This ring guides the inner end of an 8 kg pressure case as it slides into a pipe on a seafloor lander, and meets a fixed stop there. The case is 120 mm across; the pipe's bore is nominally 160.1 mm and at least 159 mm.

Taking the cap's outer face as datum, the stop's flat face lies 10 mm further out and spans diameters of 143.6 to 157.6 mm. The cap has two M6 threads, opposite each other on a 54 mm radius. Two cable plugs fill the middle out to a radius of 39 mm and are pulled off past the ring. A zinc anode beside them reaches a radius of 44 mm, and stands 15 mm out with its screw. A 2 g snatch presses the case on its stop with 157 N. The ring works flooded in seawater; 25 a year are needed.

Centring and butting are the whole job, so the ring is only 25 mm long: a 15 mm skirt over the case and a 10 mm lip on the cap, whose outer face meets the stop.

It is turned from HDPE hollow bar. The outside of 157.6 mm leaves 1.4 mm in the smallest pipe, and the skirt's 120.6 mm bore goes over the case with 0.6 mm of play. A 3 mm chamfer on the skirt and a slimmer one at the lip ease it along the pipe. The lip's end is still flat out to 154.6 mm, which gives a contact band 5.5 mm wide on the stop.

The lip's 96 mm opening clears the plugs by 9 mm all round, and the anode by 4 mm. Two 8.5 mm holes pass 8 mm shoulder screws. The lip is as thick as their shoulders are long, so the screws tighten on the cap and not on plastic that would creep.

The model, in build123d:

```python
"""Centring ring."""

import math
from collections import namedtuple
from build123d import *

Case = namedtuple("Case", "od bore length flange spigot root_r lead_in grip")
RELEASE = Case(120, 96, 328, 16, 24, 2, 5.5, 10)
JACK_BEARINGS = (0, 180)  # two M6 holes in each flange: bolts run through them jack the cap off its O-rings
RELEASE_ROLL = 45  # the release case lies turned, with its ports on a diagonal
Sleeve = namedtuple("Sleeve", "od wall y start end case_x screw_span left_screws lanyards")
RELEASE_SLEEVE = Sleeve(168.3, 4.1, 200, -333, 467, 131, 462, (45, 135, 270), ())
RING_WALL, RING_SKIRT, RING_LIP, RING_END, RING_LEAD_IN = 7, 15, 10, 13, 3
RING_PLAY, RING_SEAT_PLAY = 2.5, 0.6  # in the pipe, and on the cap
LIP_HOLE_D = 8.5


def polar(radius, bearing):
    return radius * math.cos(math.radians(bearing)), radius * math.sin(math.radians(bearing))


def through(points, d):
    with Locations(*points):
        Hole(d / 2)


def turned(profile):
    """Revolves a closed (radius, z) profile about z."""
    with BuildSketch(Plane.XZ) as section:
        Polygon(*profile, align=None)
    revolve(section.sketch, Axis.Z)


def retainer_sizes(case, sleeve):
    """Outside diameter, and how far beyond the cap's face screws hold the longer ring at the case's outer end to the pipe."""
    return sleeve.od - 2 * sleeve.wall - RING_PLAY, (sleeve.screw_span - case.length) / 2 - case.flange


def retainer_profiles(case, sleeve):
    """Outside and inside, each from the skirt to the mouth."""
    od, screw_z = retainer_sizes(case, sleeve)
    r, top, seat, lip = od / 2, screw_z + RING_END, (case.od + RING_SEAT_PLAY) / 2, case.bore / 2
    return ([(r - RING_LEAD_IN, -RING_SKIRT), (r, RING_LEAD_IN - RING_SKIRT), (r, top - RING_LEAD_IN), (r - RING_LEAD_IN, top)],
            [(seat + 1, -RING_SKIRT), (seat, 1 - RING_SKIRT), (seat, 0), (lip, 0), (lip, RING_LIP),
             (r - RING_WALL, RING_LIP), (r - RING_WALL, top - 1), (r - RING_WALL + 1, top)])


def centring_profiles():
    """The section of that longer ring, ended at its lip; this one has no screws to the pipe."""
    outside, inside = retainer_profiles(RELEASE, RELEASE_SLEEVE)
    r = outside[1][0]
    return [*outside[:2], (r, RING_LIP - RING_LEAD_IN), (r - RING_LEAD_IN / 2, RING_LIP)], inside[:5]


def jack_points(case, roll=0):
    return [polar((case.od + case.bore) / 4, bearing + roll) for bearing in JACK_BEARINGS]


outside, inside = centring_profiles()
with BuildPart() as ring:
    turned(outside + inside[::-1])
    through(jack_points(RELEASE, RELEASE_ROLL), LIP_HOLE_D)

result = ring.part
```
